A 12 mm motor shaft leaves an electronics box through its 5 mm aluminium end wall and turns at 73 rpm in rain and wet grass. This part closes the wall around it.

Measured from the wall's outer face, on the shaft's axis:
- Four M5 cap screws hold the motor on a circle of 40 mm. Their heads are 8.5 mm across and 5 mm high.
- Four M4 threads run through the wall on a circle of 61 mm, in line with those screws.
- A flat rubber gasket, 0.8 mm thick when squeezed, lies against the wall.
- The shaft seal is a standard 12 × 22 × 7 mm.
- A frame rail runs 37 mm above the axis.
- The wheel's hub begins 51 mm out.

The part carries no load beyond the seal's drag. Yearly need: 1,200.

The part must span the motor's screw heads, hold a seal true to the shaft and fit under the rail. It is turned from 6061 aluminium. The gasket face and the seal's seat are cut in one chucking, so the seal stands square to the wall.

The flange is 72 mm across, which leaves 1 mm under the rail. A recess 50 mm wide and 5.5 mm deep covers the screw heads. They reach a radius of 24.3 mm, and with the gasket's thickness there is 1.3 mm above them. Around the recess an 11 mm wide ring presses on the gasket, and the four 4.5 mm holes lie in its middle. The M4 threads open into the box, so their screws go in with thread lock, which also seals them.

A boss 32 mm across, ending 15 mm from the gasket face, holds the seal, with 5 mm of wall around it. The seal goes in from the box side, past a small lead-in, against a 2.5 mm shoulder. That shoulder also shields it from grass, with 1 mm of room around the shaft.

The plate is centred on the shaft itself. Its 4.5 mm holes alone would let it sit 0.25 mm off on the M4 screws, and a lip this small should have no more than 0.1 to 0.2 mm. So the shoulder's 14 mm bore is cut in the same chucking as the seal's seat, and a close sleeve, 12 mm inside and 14 mm outside, fills the gap around the shaft while the screws are tightened. With at most 0.05 mm of play on the diameter, both on the shaft and in the bore, the seal sits no more than 0.025 + 0.025 = 0.05 mm off. A collar stops the sleeve 2 mm into the bore, short of the seal. It is then drawn off.

CAD program (build123d, mm):

```python
"""Seal plate. z = 0 is its gasket face, 0.8 mm out from the wall; z points away from the wall."""

import math
from build123d import *

AXLE_D = 12
SEAL_PLATE, SEAL_PCD, SEAL_RECESS, SEAL_BOSS, LIP_SEAL = (72, 8), 61, (50, 5.5), (32, 15), (22, 7)
CLEAR = {3: 3.4, 4: 4.5, 5: 5.5, 6: 6.6}


def polar(r, degrees):
    return r * math.cos(math.radians(degrees)), r * math.sin(math.radians(degrees))


def circle_of(pcd, count, start=0):
    return [polar(pcd / 2, start + k * 360 / count) for k in range(count)]


def half_section(points, rounds=()):
    """A half section (r, z) to revolve about z; rounds: (number of the corner, radius)."""
    with BuildSketch(Plane.XZ) as section:
        Polygon(*points, align=None)
        for corner, radius in rounds:
            fillet(section.vertices().sort_by_distance((*points[corner], 0))[0], radius)
    return section.sketch


def bores(d, places, length):
    """Cutters for holes along z of each place, reaching length / 2 to each side."""
    return [(p if isinstance(p, Location) else Pos(*p)) * Solid.make_cylinder(d / 2, length, Plane.XY.offset(-length / 2)) for p in places]


(d, t), (recess, depth), (boss, top), (seal, width) = SEAL_PLATE, SEAL_RECESS, SEAL_BOSS, LIP_SEAL
# The shoulder's bore, AXLE_D + 2, is cut in one chucking with the seal's seat: a sleeve in it centres the plate on the shaft
with BuildPart() as part:
    revolve(half_section([(recess / 2, 0), (d / 2, 0), (d / 2, t), (boss / 2, t), (boss / 2, top), (AXLE_D / 2 + 1, top), (AXLE_D / 2 + 1, depth + width), (seal / 2, depth + width), (seal / 2, depth + 0.5), (seal / 2 + 0.5, depth), (recess / 2, depth)]))
    add(bores(CLEAR[4], circle_of(SEAL_PCD, 4, 45), 40), mode=Mode.SUBTRACT)

result = part.part
```
